A palletizing robot moves its forearm by a push rod. This part turns that rod from a reducer at the shoulder. 300 a year, in a dusty hall.

- Datum: the reducer's output face and axis. It has a 90 mm pilot 6 high, and a 10 mm dowel and twelve M16 screws coming out on a 156 mm circle. The screws stand out 27.5 mm. With the push rod's pin at 0°, they come in fours, 20° apart, centred on 0°, 120° and 240°, and the dowel is at −60°. An O-ring 184 mm across lies in the face, and the part must cover it.
- The push rod's pin is 305 mm from the axis, with a 50 mm shank. It goes in from behind, where six M6 screws on a 64 mm circle hold its 78 mm flange. The rod runs in front of the part, its middle plane 61 mm from the datum face.
- Torque peaks at 8,270 N m; the rod then pulls up to 62 kN.
- Two fixed buffers, 75 long and 40 wide, centred 6 mm in front of the datum face, end the travel with about 36 kN each. With the pin at 0°, they meet the part 231 mm out at +19°, pushing toward −111°, and 144 mm out at −84°, pushing toward +6.5°.
- Another arm passes 28 mm in front of the datum face, and 31 mm in front beyond 56 mm radius. Out to 250 mm radius, a wall stands 17 mm behind it.
- For zeroing, a 6 mm pin comes in from the wall's side, 180 mm out at +11.4° from the push rod's pin.

The part is a flat lever with lugs at odd angles, so I sand cast it in ductile iron and machine only hub, pin bore, faces and holes. A plate would need the lugs welded on.

The hub is 26 thick, which leaves 2 mm to the passing arm. The M16 screws thread right through it and stand 1.5 mm proud, where the arm is still 3.5 mm away. At about 100 kN each they grip 12 · 100 · 0.15 · 0.078 = 14 kN m, over the 8.3 needed. The rod's pull uses grip too: the torque puts 8.8 kN on each screw and the 62 kN adds 5.2, so the worst one carries 14 kN against 100 · 0.15 = 15. That holds, but narrowly.

The rod pulls beside the 22 mm web and bends it sideways, so a tapered rib, 3 mm off the wall, stiffens it. Between rib and hub the bare web comes near yield at peak torque; that is to be tested.

The pin is overhung, with its load 35 mm off the front face. In a bore only 26 long the edge pressure would exceed 500 MPa. A boss makes the bore 54 long and brings it to about 180 MPa; beyond 250 mm radius there is room for it.

Two cast lugs meet the buffers squarely. Two 20 mm holes hold the casting for machining.

CAD program (FreeCAD, mm):

```python
"""Crank. The origin is on the reducer's axis in the middle of the hub: the datum face is at z = -13, the front is +z and the push rod's pin is on +x."""

import math
import FreeCAD as App
import Part
from FreeCAD import Vector

SHOULDER = (208, 560)  # the crank's axis in the robot's side view: forward of the robot's upright axis, above the floor
CRANK_L = 305
DROOP_STOPS = (-21, 120.5)
DRAFT_ANGLE = 1.5
DRAFT = math.tan(math.radians(DRAFT_ANGLE))
EYE = "eye"  # marks a circle that an outline wraps round
LEAD = 0.5  # lead-in of seats and shaft ends
EDGE, CAST_EDGE = 0.5, 1  # break of the edges that a hand meets, on machined and on cast faces
PITCH = {3: 0.5, 4: 0.7, 5: 0.8, 6: 1, 8: 1.25, 10: 1.5, 12: 1.75, 16: 2}
DOWEL_D, DOWEL_L = 10, 24


def polar(r, angle):
    return r * math.cos(math.radians(angle)), r * math.sin(math.radians(angle))


def circle_of(r, count, start=0.0):
    return [polar(r, start + 360 * k / count) for k in range(count)]


CRANK_BLOCK_HEIGHT = 40
PILOT_H = 6
CHEEK_R = 148
ANVILS = [((30, 372), 0), ((323, 464), -24)]
ZERO_X = (2, 80)
ZERO_H = 26
ZERO_D = 6
ZERO_R, CRANK_ZERO_LEAN = CHEEK_R + ZERO_H / 2, 15  # height of the zeroing pin above the crank's axis, and the degrees that the crank leans back from upright when the pin enters it
OUTPUT_R = 78
OUTPUT_HUB_R = 99
OUTPUT_PILOT_D = 90
OUTPUT_SCREWS = [polar(OUTPUT_R, 120 * k + a) for k in range(3) for a in (-30, -10, 10, 30)]  # twelve M16 grip 14 kN m
OUTPUT_DOWEL = polar(OUTPUT_R, 60)
CRANK_HALF = 13
CRANK_RIB = 27
CRANK_HOLES = [(160, 0), (225, 0)]
LINK_SHANK_D = 50
LINK_SHANK_L = 54
LINK_FLANGE_R = 39
LINK_PIN_SCREWS = circle_of(32, 6)


def pos(x, y, z=0):
    return App.Placement(Vector(x, y, z), App.Rotation())


def turned(angle):
    return App.Placement(Vector(0, 0, 0), App.Rotation(Vector(0, 0, 1), angle))


def placed(shape, where):
    return shape.transformed(where.toMatrix())


def outline(corners, z=0.0, inset=0.0):
    """A wire at height z, anticlockwise round corners (x, y, radius) and eyes (x, y, radius, EYE)."""
    sides = []
    for a, b in zip(corners, [*corners[1:], corners[0]]):
        ra, rb = (c[2] if EYE in c else 0 for c in (a, b))
        out = math.atan2(b[1] - a[1], b[0] - a[0]) - math.acos((ra - rb) / math.dist(a[:2], b[:2]))
        sides.append(Vector(math.cos(out), math.sin(out), 0))
    arcs = []
    for corner, before, after in zip(corners, [sides[-1], *sides], sides):
        turn = math.atan2(before.cross(after).z, before.dot(after)) % math.tau
        centre, r = Vector(corner[0], corner[1], z), corner[2] - inset
        if EYE not in corner:
            centre = centre - (before + after) * (corner[2] / (1 + before.dot(after)))
        middle = App.Rotation(Vector(0, 0, 1), math.degrees(turn) / 2).multVec(before)
        arcs.append([centre + way * r for way in (before, middle, after)])
    edges = []
    for arc, following in zip(arcs, [*arcs[1:], arcs[0]]):
        edges += [Part.Arc(*arc).toShape(), Part.LineSegment(arc[2], following[0]).toShape()]
    return Part.Wire(edges)


def drafted(corners, heights, widest=0.0, edge=0.0):
    """A cast body between two heights that narrows away from its widest plane, with rounded outer edges."""
    levels = sorted({*heights, widest})
    body = Part.makeLoft([outline(corners, z, DRAFT * abs(z - widest)) for z in levels], True, True)
    if edge:
        ends = [z for z in heights if z != widest]
        body = body.makeFillet(edge, [e for e in body.Edges if any(abs(e.CenterOfMass.z - z) < 0.01 for z in ends)])
    return body


def slab(corners, half, edge=0.0):
    return drafted(corners, (-half, half), edge=edge)


def spun(profile):
    """A solid of revolution about z from a profile of (r, z)."""
    points = [Vector(r, 0, z) for r, z in profile]
    face = Part.Face(Part.makePolygon([*points, points[0]]))
    return face.revolve(Vector(0, 0, 0), Vector(0, 0, 1), 360)


def boss(at, r, low, high):
    """A round cast boss of radius r at its narrowest end."""
    far = max(abs(low), abs(high))
    body = spun([(0, low), *((r + DRAFT * (far - abs(z)), z) for z in (low, 0, high)), (0, high)])
    return placed(body, pos(*at))


def places(face, points):
    return [face * pos(*p) for p in points]


def top(z, at=(0, 0)):
    return pos(*at, z)


def under(z, at=(0, 0)):
    return App.Placement(Vector(*at, z), App.Rotation(Vector(1, 0, 0), 180))


def below(z, points):
    return [under(z, p) for p in points]


def cut(part, tool, *where):
    for place in where:
        part = part.cut(placed(tool, place))
    return part


def hole(d, depth):
    return Part.makeCylinder(d / 2, depth, Vector(0, 0, -depth))


def tapped(d, depth):
    """A blind thread, with its core hole three pitches deeper."""
    core, end = (d - PITCH[d]) / 2, -depth - 3 * PITCH[d]
    return spun([(0, 0), (d / 2, 0), (d / 2, -depth), (core, -depth), (core, end), (0, end - core * math.tan(math.radians(20)))])


def seat(d, depth):
    """A bore with a lead-in at its mouth."""
    return spun([(0, 0), (d / 2 + LEAD, 0), (d / 2, -LEAD), (d / 2, -depth), (0, -depth)])


def through_seat(d, depth):
    """A through bore with a lead-in at both ends."""
    r = d / 2
    return spun([(0, 0), (r + LEAD, 0), (r, -LEAD), (r, LEAD - depth), (r + LEAD, -depth), (0, -depth)])


def edges_round(part, z):
    """The edges round the flat faces that lie level at height z."""
    return [
        edge
        for face in part.Faces
        if isinstance(face.Surface, Part.Plane) and abs(face.Surface.Axis.z) > 0.9999 and abs(face.CenterOfMass.z - z) < 1e-3
        for edge in face.OuterWire.Edges
    ]


def mouth_chamfer(d):
    """Breaks the mouth of a hole in a cast face."""
    r = d / 2 + CAST_EDGE
    return Part.makeCone(0, r, r, Vector(0, 0, -r))


def dowel_hole(depth=DOWEL_L / 2 + 1):
    """A blind reamed hole, with the drilled hole that runs on under it."""
    r = DOWEL_D / 2
    return spun([(0, 0), (r + LEAD, 0), (r, -LEAD), (r, -depth), (r - 0.15, -depth), (r - 0.15, -depth - 2), (0, -depth - 2 - (r - 0.15) * math.tan(math.radians(20)))])


CRANK_ZERO = turned(-CRANK_ZERO_LEAN) * top(CRANK_HALF - 2, (ZERO_R, ZERO_X[1]))
ANVILS_AT = [pos(*at) * turned(tilt) for at, tilt in ANVILS]
CRANK_PADS = [turned(droop - 180) * pos(*SHOULDER).inverse() * anvil * pos(0, CRANK_BLOCK_HEIGHT) for droop, anvil in zip(DROOP_STOPS, ANVILS_AT)]


def crank_skin():
    """The crank as cast, before its bores and holes"""
    skin = slab([(0, 0, 103, EYE), (CRANK_L, 0, 46, EYE)], CRANK_HALF - 2, 3)
    for body in (
        drafted([(125, -68, 14), (CRANK_L, 0, 36, EYE), (125, 68, 14)], (-CRANK_RIB, -8), widest=-8, edge=4),
        # lugs that land on the two buffers
        placed(drafted([(-39, 0, 3), (39, 0, 3), (56, 44, 6), (-44, 30, 6)], (-26, CRANK_HALF - 1)), CRANK_PADS[0]),
        placed(drafted([(-37, 0, 2), (37, 0, 3), (37, 20, 8), (-37, 62, 4)], (-26, CRANK_HALF - 1)), CRANK_PADS[1]),
        placed(slab([(-66, 3, 3), (30, 3, 3), (30, 22, 8), (-66, 92, 4)], CRANK_HALF - 4), CRANK_PADS[1]),
        boss((0, 0), OUTPUT_HUB_R, -CRANK_HALF, CRANK_HALF),
        boss((CRANK_L, 0), LINK_FLANGE_R + 1, CRANK_HALF - LINK_SHANK_L, CRANK_HALF),
    ):
        skin = skin.fuse(body).removeSplitter()
    return skin


CRANK_PIN_FACE = under(CRANK_HALF - LINK_SHANK_L, (CRANK_L, 0))


def link_pin_seat(part, face):
    part = cut(part, through_seat(LINK_SHANK_D, LINK_SHANK_L), face)
    return cut(part, tapped(6, 18), *places(face, LINK_PIN_SCREWS))


crank = crank_skin()
crank = crank.makeChamfer(EDGE, [edge for z in (CRANK_HALF, -CRANK_HALF, CRANK_HALF - LINK_SHANK_L) for edge in edges_round(crank, z)])
crank = cut(crank, seat(OUTPUT_PILOT_D, PILOT_H + 1), under(-CRANK_HALF))
crank = cut(crank, hole(16, 2 * CRANK_HALF), *places(under(-CRANK_HALF), OUTPUT_SCREWS))
crank = cut(crank, dowel_hole(), under(-CRANK_HALF) * pos(*OUTPUT_DOWEL))
crank = link_pin_seat(crank, CRANK_PIN_FACE)
crank = cut(crank, hole(20, LINK_SHANK_L), *places(top(CRANK_HALF), CRANK_HOLES))
crank = cut(crank, mouth_chamfer(20), *places(top(CRANK_HALF - 2), CRANK_HOLES), *below(-CRANK_RIB, CRANK_HOLES))
crank = cut(crank, hole(ZERO_D, LINK_SHANK_L), CRANK_ZERO)

result = crank
Part.show(result)
```
